Each year 160 of these join a carbon tube to the tapped eye at the end of a robot's levelling rod, and let the rod's length be set by 2 mm either way and locked. Measured from the eye's pivot, the eye's face is at 34 mm, with a right-hand M10 × 1.25 thread 18.5 mm deep, a 5 mm thick lock nut sits against that face, and the tube, 20 mm outside and 16 mm bore, begins at 50 mm; its other end may already be closed when this part goes in. The rod is pushed and pulled at every stroke, with up to 700 N in an emergency stop, and a spanner must be able to turn it.

A load that reverses at every stroke makes the thread's end the critical place. So the stud is 42CrMo4, and its thread runs out in a 3 mm wide full-radius relief, 8 mm across at the bottom. With the 4 mm vent through it, 37.7 mm² remain there: 19 MPa at 700 N.

The stud reaches 14.5 mm into the eye, so 12.5 mm stay engaged at the long end of the setting. Behind the nut lie 2 mm of free thread for the travel, then the relief, then a 20 mm collar with 17 mm flats for the spanner.

A 15.7 × 40 mm plug is bonded into the tube, with 0.35 MPa on the glue. It is bored out to 12 mm for weight. The vent runs from there through the stud, so a closed tube can't push air through the wet glue.

All of it is turned from bar, with the flats milled last.

The model, in CadQuery:

```python
"""Rod insert. z runs along the rod from its pivot. The stud bears a reversing load, so its thread ends in a full-radius relief.
The tube's vent runs through the stud, and the collar's flats take the spanner that sets the rod."""

import cadquery as cq


def both_sides(*points):
    return [(side * x, y) for side in (1, -1) for x, y in points]


LEAD = 0.5  # lead-in chamfer
BOND = 0.3
VENT_D = 4  # every bonded tube has a vent, so that its second plug drives no air through the wet glue
ROD_D, ROD_BORE, PLUG_L = 20, 16, 40
ROD_END_L = 34
NUT_T = 5
ROD_STUD = 10
ROD_FINE = 1.25
STUD_DEEP = 14.5
STUD_TRAVEL = 2
STUD_RELIEF = 3
INSERT_BORE = (12, 34)
STUD_TIP = ROD_END_L - STUD_DEEP
COLLAR_X, COLLAR_L, FLATS_AF, FLATS_L = ROD_END_L + NUT_T + STUD_TRAVEL + STUD_RELIEF, 6, 17, 5
TUBE_X = COLLAR_X + COLLAR_L


def lead_in(radius, z, way):
    """The two points of the chamfer at a shaft's end; way is 1 for the upper end, -1 for the lower."""
    return [(radius, z - way * LEAD), (radius - LEAD, z)][::way]


STUD_ROOT = ROD_STUD / 2 - 0.8 * ROD_FINE
ROD_INSERT = [(0, STUD_TIP), (STUD_ROOT, STUD_TIP), (ROD_STUD / 2, STUD_TIP + 0.8 * ROD_FINE), (ROD_STUD / 2, COLLAR_X),
              *lead_in(ROD_D / 2, COLLAR_X, -1), (ROD_D / 2, TUBE_X), ((ROD_BORE - BOND) / 2, TUBE_X),
              *lead_in((ROD_BORE - BOND) / 2, TUBE_X + PLUG_L, 1), (0, TUBE_X + PLUG_L)]

relief = (
    cq.Workplane("XZ")
    .pushPoints([(STUD_ROOT + ROD_D / 2, COLLAR_X - STUD_RELIEF / 2)])
    .slot2D(ROD_D, STUD_RELIEF)
    .revolve(360, (0, 0, 0), (0, 1, 0))
)
flats = (
    cq.Workplane("XY", origin=(0, 0, COLLAR_X))
    .pushPoints(both_sides(((FLATS_AF + ROD_D) / 2, 0)))
    .box(ROD_D, ROD_D, FLATS_L, centered=(True, True, False))
)

result = (
    cq.Workplane("XZ")
    .polyline(ROD_INSERT)
    .close()
    .revolve(360, (0, 0, 0), (0, 1, 0))
    .cut(relief)
    .faces(">Z")
    .workplane(origin=(0, 0, TUBE_X + PLUG_L))
    .cboreHole(VENT_D, INSERT_BORE[0], INSERT_BORE[1])
    .cut(flats)
)
```
